A robotic lawn mower keeps its electronics in a plastic tub under a lid. This part keeps water out of the joint between them. Sizes are in mm; x and y run from the middle of the drive axle, z from the ground.

- The tub's rim has a groove 4.4 wide and 2.7 deep, with its floor at z 139.3. The lid's flat face closes onto the rim.
- The groove's inner edge runs through these corners (x, y, radius), mirrored about x = 0: 72, −360, 20; 118, −332, 22; 118, −278, 20; 104, −256, 20; 104, 46, 25; 72, 96, 15.
- Fourteen screws outside the groove hold the lid.
- It meets hose jets (IP66), frost and summer heat, and must seal again after a repair.
- 20,000 a year.

The groove fixes the path, so the open questions are section, size and material. I take a round cord: it needs little force at first touch and can't be laid in the wrong way up.

At 3.5 mm across it is squeezed by 0.8 mm in the 2.7 mm groove, or 23%. Its section of 9.6 mm² fills 81% of the groove's 11.9 mm², which leaves room to spread, so the lid still lands on the rim.

Silicone stays soft in frost and takes little set in heat, so the ring can be used again after a repair.

It is moulded as a closed ring in the groove's own shape. A cord cut to length would be cheaper to start with, but its joint is the likeliest place to leak. The centre line runs 2.2 mm outside the groove's inner edge, in the middle of its width, so the ring lies in the corners without being stretched.

CAD program (CadQuery, mm):

```python
"""Lid seal. A round cord, drawn at its free size; the lid squeezes it by 23%."""

from math import atan2, cos, tan
import cadquery as cq

TUB = [(72, -360, 20), (118, -332, 22), (118, -278, 20), (104, -256, 20), (104, 46, 25), (72, 96, 15)]
RIM_Z = 142
CORD = 3.5
GROOVE_W = 4.4
GROOVE_DEPTH = 2.7


def both(half):
    """The corners of a left half, from the nose to the tail, and their mirror images."""
    return [*half, *((-x, *rest) for x, *rest in reversed(half) if x)]


def outline(corners, grow=0.0, z=0.0):
    """A closed wire round (x, y, radius) corners, counter-clockwise, grown outward."""
    points, arcs = [cq.Vector(x, y, 0) for x, y, _ in corners], []
    for k, here in enumerate(points):
        a, b = (here - points[k - 1]).normalized(), (points[(k + 1) % len(points)] - here).normalized()
        turn = atan2(a.cross(b).z, a.dot(b))
        out = cq.Vector(a.y + b.y, -a.x - b.x, 0).normalized()
        tip = here + out * (grow / cos(turn / 2))
        r = max(corners[k][2] + (grow if turn > 0 else -grow), 0.3)
        leg = r * tan(abs(turn) / 2)
        arcs.append((tip - a * leg, tip + (b - a).normalized() * (r / cos(turn / 2) - r), tip + b * leg))
    start, middle, end = arcs[0]
    wire = cq.Workplane("XY", origin=(0, 0, z)).moveTo(start.x, start.y).threePointArc(middle, end)
    for start, middle, end in arcs[1:]:
        wire = wire.lineTo(start.x, start.y).threePointArc(middle, end)
    return wire.close().val()


path = outline(both(TUB), GROOVE_W / 2, RIM_Z - GROOVE_DEPTH + CORD / 2)
d = CORD

result = (
    cq.Workplane(cq.Plane(origin=path.startPoint(), normal=path.tangentAt(0)))
    .circle(d / 2)
    .sweep(path, transition="transformed")
)
```
